- Bearing for a cupboard door's pivot, let into the wooden rail above or below the door. Two per cabinet, 400 a year.
- Datum: pivot axis; x along the rail, z 0 at the exposed face.
- Pivot: a hardened 6 mm steel shoulder that turns in this part and must not touch the wood.
- Lower position: a steel plate on the door, 10 wide, rests on the exposed face and turns on it. The face must stay flat, with nothing standing up.
- Room: a post 22.6 from the axis; the door's face is about 9 in front of the axis, and the part must stay hidden behind it.
- Loads: 290 N sideways, 10 N down.
- No oiling; no money for dies.

Steel turning on steel without oil would wear and squeak, so the plate is brass, C260. It is 3 thick: the shoulder presses on it with 290 / (6 × 3) = 16 MPa, which is low for brass.

The outline is 34 × 10 with full round ends, so it drops into a recess cut with a router. It stays at least 3 mm behind the door's face and more than 5 mm short of the post. Beside the 6.1 mm bearing hole, nearly 2 mm of metal remains on each edge.

Two 3 mm wood screws, 12 either side of the axis, hold it. Their holes are countersunk to 6.4 so the heads lie below the face on which the door's plate turns.

A laser cuts the outline from sheet without a die, and a jig sets the three holes.

The part in FreeCAD (millimetres):

```python
"""Rail plate."""

import FreeCAD as App
import Part
from FreeCAD import Vector

FIT = 0.1
PLATE_W = 10
RAIL_PLATE_T, RAIL_PLATE_XS, RAIL_PLATE_L = 3, (-12, 12), 34
JOURNAL_D = 6
SCREW_D = 3
CLEAR_D = 3.2
SUNK = 0.2
SINK_D = 2 * (SCREW_D + SUNK)

r = PLATE_W / 2
x_end = RAIL_PLATE_L / 2
x_arc = x_end - r
z = -RAIL_PLATE_T

outline = Part.Wire([
    Part.LineSegment(Vector(-x_arc, -r, z), Vector(x_arc, -r, z)).toShape(),
    Part.Arc(Vector(x_arc, -r, z), Vector(x_end, 0, z), Vector(x_arc, r, z)).toShape(),
    Part.LineSegment(Vector(x_arc, r, z), Vector(-x_arc, r, z)).toShape(),
    Part.Arc(Vector(-x_arc, r, z), Vector(-x_end, 0, z), Vector(-x_arc, -r, z)).toShape(),
])
plate = Part.Face(outline).extrude(Vector(0, 0, RAIL_PLATE_T))

plate = plate.cut(Part.makeCylinder((JOURNAL_D + FIT) / 2, RAIL_PLATE_T, Vector(0, 0, z)))

for x in RAIL_PLATE_XS:
    plate = plate.cut(Part.makeCylinder(CLEAR_D / 2, RAIL_PLATE_T, Vector(x, 0, z)))
    # 90 degree countersink, as deep as its radius
    plate = plate.cut(
        Part.makeCone(SINK_D / 2, 0, SINK_D / 2, Vector(x, 0, 0), Vector(0, 0, -1))
    )

result = plate
Part.show(result)
```
